- Draws the upper jaw of a torch clamp down, and swings aside to open it.
- Datum: its pivot, a 3 mm pin across the lower jaw. Distances run along the bolt.
- Lower jaw: slot 5.2 mm wide and open at the back, with its floor 4.7 mm to one side of the pin. The jaw's face is about 6 mm ahead of the pin.
- Upper jaw: slot 8.5 mm wide. Its washer seat is at 15 mm when shut, 20.6 mm on a 16 mm torch and 32.7 mm on a 22 mm torch.
- Above the seat come two washers, 3.2 mm together, and a handwheel with an M8 thread 18 mm long.
- Pull when tightened by hand: 1.9 kN.
- Gloves, spatter, opened several times a shift.
- 500 a year.

The largest torch decides the length. There the handwheel starts at 32.7 + 3.2 = 35.9 mm. With the bolt ending at 52 mm, 16 mm of thread are engaged, two diameters. The thread begins at 15 mm, so the wheel can also close the empty jaws.

The 8 mm shank fits the upper slot but not the lower one. Two flats reduce the foot to 4.8 mm, and they run to 8.5 mm, past the lower jaw's face. Behind the pin the foot ends at 3.5 mm with bevelled corners. These sweep a radius of 4.5 mm and clear the slot's floor by 0.2 mm.

The weakest place is behind the 3.1 mm pin hole, where the pin pulls against 1.95 mm of steel. Two shear planes of 1.95 x 4.8 mm make 19 mm², so 1.9 kN gives about 100 MPa in shear. Beside the hole about 21 mm² remain, with 90 MPa in tension. Drawn free-cutting steel yields at about 400 MPa in tension and 230 MPa in shear, so it carries both, with a factor of two behind the pin.

It is turned from bar, threaded, then flattened and cross-drilled. Zinc plating keeps the thread free of rust.

The model, in CadQuery:

```python
"""Swing bolt."""

import cadquery as cq

JAW_PIN_D = 3
BOLT_L = 52
BOLT_TANG = 8.5
TANG_T = 4.8


def make_swing_bolt():
    """Along Z from its pin, which lies along X."""
    r = 4
    bolt = (
        cq.Workplane("XZ")
        .polyline([(0, -3.5), (r - 1.5, -3.5), (r, -2), (r, BOLT_L - 0.8), (r - 0.8, BOLT_L), (0, BOLT_L)])
        .close()
        .revolve(360, (0, 0, 0), (0, 1, 0))
    )
    flat_x = (r + TANG_T / 2) / 2
    flats = (
        cq.Workplane("XY", origin=(0, 0, -3.5))
        .pushPoints([(-flat_x, 0), (flat_x, 0)])
        .rect(r - TANG_T / 2, 2 * r)
        .extrude(BOLT_TANG + 3.5)
    )
    pin_hole = cq.Workplane("YZ").circle((JAW_PIN_D + 0.1) / 2).extrude(r, both=True)
    return bolt.cut(flats).cut(pin_hole)


result = make_swing_bolt()
```
